Background: a rocking lever on a robot's elbow turns on greased roller bearings. The outer end of its hub is open, and hose water would get in.

Requirements, with depths from the hub's outer face:
- The hub is iron, 90 mm outside, bored 67.98 mm.
- Inside, a lock nut of 52 mm diameter ends 5 mm below the face, and the 35 mm shaft ends 4 mm below it. Both stand still while the hub swings, so nothing may touch them.
- Close the bore against hosing and keep the grease in.
- It carries no load apart from knocks.
- It stays on for years and comes off only to reach the nut.
- 200 a year.

A press fit closes the bore without screws or a gasket. The spigot is 68.06 mm in a 67.98 mm bore. Even if the iron does not give at all, 0.08 / 68 × 70,000 = 82 MPa stays well inside what 6061-T6 takes. Aluminium does not rust in the wash and turns quickly, and 200 a year would not pay for a moulding tool.

The spigot goes only 8 mm deep, but the nut already begins 5 mm down. The cap is therefore hollowed to 60 mm, which leaves 4 mm round the nut. The hollow is 9 mm deep, so its floor stays 5 mm clear of the shaft's end.

A rim 84 mm wide and 5 mm thick stops the cap on the hub's face and covers the joint by 8 mm. The floor is 4 mm thick, for knocks. A 0.8 mm chamfer starts the spigot straight.

With a plain rim, the cap could not be taken off cleanly to reach the nut: the rim lies flat on the hub, and a tool would find only a 0.8 mm chamfer to get under. The rim's underside therefore has two opposite slots for a lever, 10 mm wide, 2 mm deep and 5 mm in from the edge; they stop 3 mm short of the spigot, so the bore stays closed. The cap is pressed in with one slot up and one down, because toward the rear the rocking lever stands proud of the hub's face and would block a tool.

The part in CadQuery (millimetres):

```python
"""Elbow cap. z runs outward from the spigot's inner end; the hub's outer face is at z = 8."""

import cadquery as cq

LEAD_IN = 0.8

TRIANGLE_BEARING = (40, 68, 19)
spigot_d, spigot_long = TRIANGLE_BEARING[1] + 0.06, 8
rim_d, rim_long = 84, 5
bore_d, bore_deep = 60, 9
PRISE_WIDE, PRISE_DEEP, PRISE_IN, PRISE_CORNER = 10, 2, 5, 2  # slots under the rim, to lever the cap off; one faces up and one down

long = spigot_long + rim_long

# The (radius, z) points of the steps, each proud corner chamfered.
points = [
    (spigot_d / 2 - LEAD_IN, 0),
    (spigot_d / 2, LEAD_IN),
    (spigot_d / 2, spigot_long),
    (rim_d / 2 - LEAD_IN, spigot_long),
    (rim_d / 2, spigot_long + LEAD_IN),
    (rim_d / 2, long - LEAD_IN),
    (rim_d / 2 - LEAD_IN, long),
    (0, long),
    (0, bore_deep),
    (bore_d / 2, bore_deep),
    (bore_d / 2, LEAD_IN),
    (bore_d / 2 + LEAD_IN, 0),
]
cap = cq.Workplane("XZ").polyline(points).close().revolve(360, (0, 0, 0), (0, 1, 0))

slots = (
    cq.Workplane("XY")
    .workplane(offset=spigot_long)
    .pushPoints([(0, rim_d / 2), (0, -rim_d / 2)])
    .rect(PRISE_WIDE, 2 * PRISE_IN)
    .extrude(PRISE_DEEP)
    .edges("|Z")
    .fillet(PRISE_CORNER)
)

result = cap.cut(slots)
```
